The part is the flexible toothed cup of a 50:1 strain wave gear. An oval bearing turning inside it presses its teeth into a fixed ring, and its floor drives the output. Heights are from the open rim.

- Bearing: 61.3 mm across before bending, 9 mm wide, flush with the rim; it bends the cup 0.6 mm out and in, at up to 5,600 rpm.
- Fixed ring: 102 gaps, 1.08 mm wide at tips of 64.5 mm (1.26 mm with the tips' relief, which fades out 0.2 mm deep), roots 65.8 mm, flanks 26°, over heights 0 to 10 mm.
- Output flange: face at 26 mm; eight M6 screws on 30 mm from 22.5°; six 3 mm pins on 26 mm at 45, 90, 135, 225, 270 and 315°.
- Clamping disc: 40 mm across, against the floor at 23 mm, with a 19.99 mm spigot passing through.
- Torque: 39 Nm rated, 98 repeated, 186 momentary.
- The shop has stock hobs and no shot peening; 600 a year.

Thin enough to bend twice in every input turn, thick enough for 186 Nm: that sets the wall at 0.3 mm, where shear is 186,000 / (2π × 30.8² × 0.3) = 104 MPa. The floor tapers from 0.55 mm at the 40 mm boss to 0.3 mm at 50 mm diameter, which keeps its shear to 158 MPa.

For 50:1 against 102 gaps it needs 100 teeth. A stock 0.6 module hob cuts them, shifted out to meet the ring. The bent cup opens like a cone, so the shift grows from 3.22 at the rim to 3.53 at 6.5 mm, and the tips fall from 64.4 to 64.1 mm at the rim. Behind the rim's lead-in chamfer, the gaps leave 0.53 mm or more of metal beneath.

The steel is 42CrMo4 at 40 HRC. I bore the cup while it is thick, turn it thin on a plug in that bore, then hob it. Barrel finishing smooths the tooth roots, which without peening are the weakest place.

The model, in CadQuery:

```python
"""Flexspline."""

from math import acos, cos, degrees, pi, radians, sin, tan
import cadquery as cq

EDGE = 0.3  # broken edges
CLEAR = {3: 3.4, 5: 5.5, 6: 6.6}
MODULE = 0.6  # the nearest stock hob to 0.635, shifted out to the same 63.5 pitch circle
CUP_TEETH = 100
PRESSURE_ANGLE = 20
TOOTH_BAND, TOOTH_RUNOUT = 10, 2.5
CROWN = ((0, 3.22, 0.05), (2, 3.33, 0.03), (4.5, 3.46, 0.01), (6.5, 3.53, 0), (TOOTH_BAND + TOOTH_RUNOUT, 3.53, 0))  # from the open end: profile shift, thinning
CUP_TIP_D, CUP_RIM_TIP_D = 64.4, 64.1  # the tips fall from over the balls to the open end
CUP_BORE, CUP_WALL, CUP_H = 61.3, 0.3, 26
CUP_CORNER, CUP_LEAD = 1.5, 0.2
DIAPHRAGM_ROOT, DIAPHRAGM_TAPER_D = 0.55, 50  # thickest at the boss, and as thin as the wall from this diameter out
BOSS_D, BOSS_H, BOSS_FILLET = 40, 3, 1.5
OUTPUT_BORE = 20
CUP_PCD, CUP_SCREWS = 30, 8
DOWEL_PCD, DOWEL_ANGLES = 26, (45, 90, 135, 225, 270, 315)
DOWEL_D = 3
DOWEL_MOUTH = 3.6
WAVE_H = 9


def polar(d, angle):
    return d / 2 * cos(radians(angle)), d / 2 * sin(radians(angle))


def spaced(count, start=0):
    return [start + 360 * k / count for k in range(count)]


def on_circle(d, angles):
    return [polar(d, angle) for angle in angles]


CUP_HOLES = on_circle(CUP_PCD, spaced(CUP_SCREWS, 180 / CUP_SCREWS))
DOWEL_HOLES = on_circle(DOWEL_PCD, DOWEL_ANGLES)


def half_section(corners):
    """A half section about Z from corners (diameter, z, break): a positive break is a chamfer, a negative one a radius."""
    points = [(d / 2, z) for d, z, *_ in corners]
    section = cq.Sketch().polygon(points + points[:1])
    for d, z, size in sorted((corner for corner in corners if len(corner) == 3), key=lambda corner: abs(corner[2])):
        vertex = section.reset().vertices(cq.selectors.NearestToPointSelector((d / 2, z, 0)))
        section = vertex.chamfer(size) if size > 0 else vertex.fillet(-size)
    return section.reset()


def half_tooth(d, shift, thinning):
    """Half the angle of a cup's tooth at diameter d."""
    pressure = radians(PRESSURE_ANGLE)
    roll = acos(MODULE * CUP_TEETH * cos(pressure) / d)
    return degrees((pi / 2 + 2 * shift * tan(pressure) - thinning / MODULE) / CUP_TEETH + tan(pressure) - pressure - tan(roll) + roll)


def cup_gap(shift, thinning):
    """Corners of the cup's first tooth gap. An involute this short is straight within 0.01 mm."""
    root, top = MODULE * (CUP_TEETH + 2 * shift - 2.5), CUP_TIP_D + 0.2
    low, high, pitch = half_tooth(root, shift, thinning), half_tooth(top, shift, thinning), 360 / CUP_TEETH
    return [polar(root, low), polar(top, high), polar(top, pitch - high), polar(root, pitch - low)]


CUP_D = CUP_BORE + 2 * CUP_WALL
CUP_FLOOR = CUP_H - BOSS_H
CUP_SECTION = [
    (CUP_BORE, 0, CUP_LEAD), (CUP_RIM_TIP_D, 0, CUP_LEAD), (CUP_TIP_D, WAVE_H / 2), (CUP_TIP_D, TOOTH_BAND), (CUP_D, TOOTH_BAND + TOOTH_RUNOUT),
    (CUP_D, CUP_FLOOR + CUP_WALL, -CUP_CORNER - CUP_WALL), (DIAPHRAGM_TAPER_D, CUP_FLOOR + CUP_WALL),
    (BOSS_D, CUP_FLOOR + DIAPHRAGM_ROOT, -BOSS_FILLET), (BOSS_D, CUP_H, EDGE),
    (OUTPUT_BORE, CUP_H), (OUTPUT_BORE, CUP_FLOOR, EDGE), (CUP_BORE, CUP_FLOOR, -CUP_CORNER)]

# In the unit the cam bends it oval, and its teeth sink 0.55 into the ring's from the open end to the balls, and 0.37 at the inner end; it is drawn round as made
gap = cq.Solid.makeLoft(
    [cq.Wire.makePolygon([cq.Vector(x, y, z) for x, y in cup_gap(shift, thinning)], close=True) for z, shift, thinning in CROWN],
    True,
)
gaps = cq.Workplane("XY").polarArray(0, 0, 360, CUP_TEETH).eachpoint(lambda loc: gap.moved(loc))
cup = (
    cq.Workplane("XZ")
    .placeSketch(half_section(CUP_SECTION))
    .revolve(360, (0, 0, 0), (0, 1, 0))
    .cut(gaps)
    .copyWorkplane(cq.Workplane("XY", origin=(0, 0, CUP_H)))
    .pushPoints(CUP_HOLES)
    .hole(CLEAR[6])
    .copyWorkplane(cq.Workplane("XY", origin=(0, 0, CUP_H)))
    .pushPoints(DOWEL_HOLES)
    .cskHole(DOWEL_D, DOWEL_MOUTH, 90)
)

result = cup
```
